Fan modules in a server drop in from above and must be guided, held and connected. Design the upright that stands between two modules; each server has five, so 15,000 a year.

Datum: the fan wall's front face, on your centre line, at the floor's underside. Left and right are as seen from behind the wall. The wall is 1 mm steel and can be drilled for you. Below you, a cable bush takes up the wall to a height of 17.4 mm. A lid lies 87 mm up. Module sides are 4.25 mm left and right of the centre line. Each carries an upright rail, 0.3 to 2.7 mm off the wall, reaching to 2.6 mm from the centre line.

The left module has a springy arm, 7 to 34 mm off the wall, which reaches to 1.7 mm from the centre line. The arm's grip overhangs that line from 81.2 mm up. Its barb, 7 to 13.5 mm off the wall, reaches 0.7 mm past the line and has a flat top 76 mm up. It needs something to catch under and may be tugged with 30 N. The right module's plug meets a socket, 12 mm wide and centred 20 mm off the wall. The socket snaps into two 2 mm holes, 40 and 44 mm up. Its back lies on the centre line, and its pegs grip a wall up to 1.45 mm thick. Air reaches 55 °C.

Every module needs a groove, a catch and a socket, and putting all three on one piece lets the same moulding serve all five places. I use flame-retardant PA6-GF30, which stays stiff enough in warm air.

A plate 1.6 mm thick, thinned by its draft to 1.3 mm at the socket's holes, stands 28 mm off the wall, from 18 to 80 mm up. A bar with two wings, 7.9 mm wide, runs down it 3 mm off the wall. The modules' rails slide behind the wings, which overlap them by 1.35 mm and clear the modules' sides by 0.3 mm. The top 7 mm of the bar is tapered so a module finds its groove.

The barb's window ends at 76.6 mm, so a latched module can lift only 0.6 mm. The plate is 3 mm thick along the first 6.5 mm of the window's 8 mm, and a 30 N tug gives about 5 MPa in the strip above. At the window's outer end the plate is only 1.4 mm thick and sees about 12 MPa, which PA6-GF30 still bears easily at 55 °C.

Two 4.6 mm bosses take thread-forming screws through the wall. They end 6 mm off the wall, flush with the wings. The left module's arm begins at 7 mm and the upper boss overlaps it sideways by 0.6 mm, so a boss 7 mm long would catch a module that uses its 0.3 mm of play towards the wall; this one clears it by 0.7 mm. The screw holes run 1 mm deeper than the bosses, into the plate. One side core forms the window and the socket's holes.

The part in FreeCAD (millimetres):

```python
"""Fan guide."""

import math

import FreeCAD as App
import Part
from FreeCAD import Vector

T = 1.0
DRAFT = 0.5
BOSS_L = 6  # flush with the wings, clear of the left module's arm
BOSS_HOLE = 1.75
CARRIER = 84
FAN_Z = T + CARRIER / 2
GUIDE_PLATE, GUIDE_D, GUIDE_Z, GUIDE_SCREW_Z, RAIL = (-1.45, 0.15), 28, (18, 80), (23, 68), 3
GUIDE_BAR = (7.9, 3)
GUIDE_LEAD = (2.2, 7)
ARM_Y = (7, 34)
BARB_Z = 33
BARB_Y = 13.5
GUIDE_WINDOW = (ARM_Y[0] - 0.5, BARB_Y + 1), (FAN_Z + BARB_Z - 6, FAN_Z + BARB_Z + 0.6)
FAN_PLUG_Y, FAN_PLUG_Z, FAN_PEGS = 20, 6, (5, 9)


def plate(x, y, z, taper=0):
    """A plate extruded along y; a taper narrows it on the way."""
    inset = (y[1] - y[0]) * math.tan(math.radians(taper))
    return Part.makeWedge(
        x[0], y[0], z[0], z[0] + inset, x[0] + inset,
        x[1], y[1], z[1], z[1] - inset, x[1] - inset,
    )


def rounds(y, d):
    """Cylinders along y at the screws."""
    return [
        Part.makeCylinder(d / 2, y[1] - y[0], Vector(0, y[0], z), Vector(0, 1, 0))
        for z in GUIDE_SCREW_Z
    ]


def prism(points, direction):
    """A closed outline extruded along a vector."""
    return Part.Face(Part.makePolygon(points + points[:1])).extrude(direction)


(width, depth), (lead, length), top = GUIDE_BAR, GUIDE_LEAD, GUIDE_Z[1]

guide = plate(GUIDE_PLATE, (0, RAIL), GUIDE_Z).multiFuse([
    plate(GUIDE_PLATE, (RAIL, GUIDE_D), GUIDE_Z, DRAFT),
    plate((GUIDE_PLATE[0], 1.6), (RAIL, FAN_PLUG_Y - 7), GUIDE_Z, DRAFT),  # thicker up to the plug's way
])
corner = prism(
    [Vector(-2, GUIDE_D, top - 30), Vector(-2, GUIDE_D, top), Vector(-2, BARB_Y + 4, top)],
    Vector(4, 0, 0),
)
guide = guide.cut(corner)

# the bar's two wings, tapered at the top
wing = prism(
    [
        Vector(1.4, RAIL, GUIDE_Z[0]),
        Vector(1.4, RAIL + depth, GUIDE_Z[0]),
        Vector(1.4, RAIL + depth, top),
        Vector(1.4, RAIL + lead, top),
        Vector(1.4, RAIL, top - length),
    ],
    Vector(width / 2 - 1.4, 0, 0),
)
wing_corner = prism(
    [
        Vector(width / 2, RAIL, top - length),
        Vector(width / 2, RAIL, top),
        Vector(width / 2 - 1.5, RAIL, top),
    ],
    Vector(0, depth, 0),
)
wing = wing.cut(wing_corner)
guide = guide.multiFuse([wing, wing.mirror(Vector(0, 0, 0), Vector(1, 0, 0))])

guide = guide.multiFuse(rounds((0, BOSS_L), 4.6))
for hole in rounds((0, BOSS_L + 1), BOSS_HOLE):  # on into the plate
    guide = guide.cut(hole)
guide = guide.cut(plate((-2, 2), *GUIDE_WINDOW))

for z in FAN_PEGS:
    peg = Part.makeCylinder(1, 4, Vector(-2, FAN_PLUG_Y, FAN_Z + FAN_PLUG_Z - z), Vector(1, 0, 0))
    guide = guide.cut(peg)

result = guide.removeSplitter()
Part.show(result)
```
